- The load-bearing middle of a hand grip between a robot's tool flange and a torch holder.
- Datum: tool flange face and axis; 0° is at its pin.
- Tool flange: recess 31.5 H7, 6 mm deep; four M6 on a 50 mm circle at 45°; a 6 mm pin on that circle stands 4.5 mm out.
- Far end: a plate seats at 119 mm, with a 32 H7 socket 3 mm deep, four M5 screws on a 20 mm circle at 45°, reaching 10 mm in, and a 3 mm dowel 11.5 mm off the axis at 0°.
- Two plastic half shells rest on it from the 90° and 270° sides, 28 mm apart, and are drawn together by 2.9 mm screws at 24 and 110.5 mm.
- Circuit board on the 90° side: two M2.5 studs, 5 mm long, at 57 and 98 mm.
- Load: 200 N toward the 90° side, 249 mm out and 123 mm off the axis.
- 1,500 a year.

If the shells carried the torch, every push would shift its tip. A solid core takes that load, and the plastic only has to fit a hand.

I turn it in one piece from 6061 bar: a 63 mm flange 7.5 mm thick and a 32 mm stem. The M6 heads clear the stem by 4 mm, and the chamfer at its foot by 2 mm. The weakest section is at the first cross hole, where the stem is also flattened to 28 mm: 200 × 225 / 2,570 = 17.5 MPa in bending; the twist adds little. A thinner stem would hold, but the far end must still take four M5 threads and a dowel.

The flats run from 17 mm to the end. They seat the shells and the board's studs squarely. The stem's round sides still centre the end plate. Spigot and stem are h7, so the tool stays on the robot's axis.

The part in CadQuery (millimetres):

```python
"""Grip core."""

import cadquery as cq

PITCH = {2: 0.4, 2.5: 0.45, 3: 0.5, 4: 0.7, 5: 0.8, 6: 1, 8: 1.25, 12: 1, 16: 1.5}
TAP_DRILL = {2: 1.6, 2.5: 2.05, 3: 2.5, 4: 3.3, 5: 4.2, 6: 5, 8: 6.8, 12: 11, 16: 14.5}
CLEAR = {2: 2.4, 2.5: 2.9, 3: 3.4, 4: 4.5, 5: 5.5, 6: 6.6, 8: 9}  # ISO 273 medium
PILOT_PLAY = 0.04
DOWEL = 3
DOWEL_LENGTH = 8
PILOT_HEIGHT = 3
POST = 2.5
ISO_BOSS = 63
ISO_CIRCLE = 50
ISO_RECESS = 31.5
ISO_PIN = 6
GRIP_END = 115
CORE_D = 32
CORE_FLATS = 28
CORE_FLANGE = 7.5
CORE_CIRCLE = 20
CORE_SEAT = 4
FLATS_Z = 17
GRIP_SCREWS = (24, 110.5)
KEY_ROWS = (57, 72, 84, 98)


def tapped(spots, size, depth, run_out=3):
    return spots.cboreHole(TAP_DRILL[size], size, depth, depth + run_out * PITCH[size])


def grip_core_outline():
    pilot, boss, stem = (ISO_RECESS - PILOT_PLAY) / 2, ISO_BOSS / 2, (CORE_D - PILOT_PLAY) / 2
    top = GRIP_END + CORE_SEAT
    return [
        (0, -4),
        (pilot - 0.5, -4),
        (pilot, -3.5),
        (pilot, 0),
        (boss - 0.5, 0),
        (boss, 0.5),
        (boss, CORE_FLANGE - 0.5),
        (boss - 0.5, CORE_FLANGE),
        (stem + 2, CORE_FLANGE),
        (stem, CORE_FLANGE + 2),
        (stem, top - 0.5),
        (stem - 0.5, top),
        (0, top),
    ]


BASE = cq.Workplane("XY")
FLATS_START = cq.Workplane("XY", origin=(0, 0, FLATS_Z))
CORE_END = cq.Workplane("XY", origin=(0, 0, GRIP_END + CORE_SEAT))
# A face of the grip that looks along +y, with its own x along the grip.
FACING = cq.Workplane("ZX", origin=(0, CORE_FLATS / 2, 0))

core = cq.Workplane("XZ").polyline(grip_core_outline()).close().revolve(360, (0, 0), (0, 1))
core = (
    core.copyWorkplane(FLATS_START)
    .rarray(1, CORE_FLATS + 4, 1, 2)
    .rect(CORE_D, 4)
    .cutBlind(GRIP_END)
)

# flange
core = (
    core.copyWorkplane(BASE)
    .polarArray(ISO_CIRCLE / 2, 45, 360, 4)
    .circle(CLEAR[6] / 2)
    .cutBlind(CORE_FLANGE)
)
core = (
    core.copyWorkplane(BASE)
    .pushPoints([(ISO_CIRCLE / 2, 0)])
    .circle((ISO_PIN + 0.1) / 2)
    .cutBlind(5)
)

# end
core = tapped(core.copyWorkplane(CORE_END).polarArray(CORE_CIRCLE / 2, 45, 360, 4), 5, 11)
core = (
    core.copyWorkplane(CORE_END)
    .pushPoints([(CORE_D / 2 - 4.5, 0)])
    .cskHole(DOWEL, DOWEL + 0.6, 90, DOWEL_LENGTH - PILOT_HEIGHT)
)

# side
core = (
    core.copyWorkplane(FACING)
    .pushPoints([(z, 0) for z in GRIP_SCREWS])
    .hole(CLEAR[3], CORE_FLATS)
)
core = tapped(
    core.copyWorkplane(FACING).pushPoints([(KEY_ROWS[0], 0), (KEY_ROWS[-1], 0)]), POST, 5.5
)

result = core
```
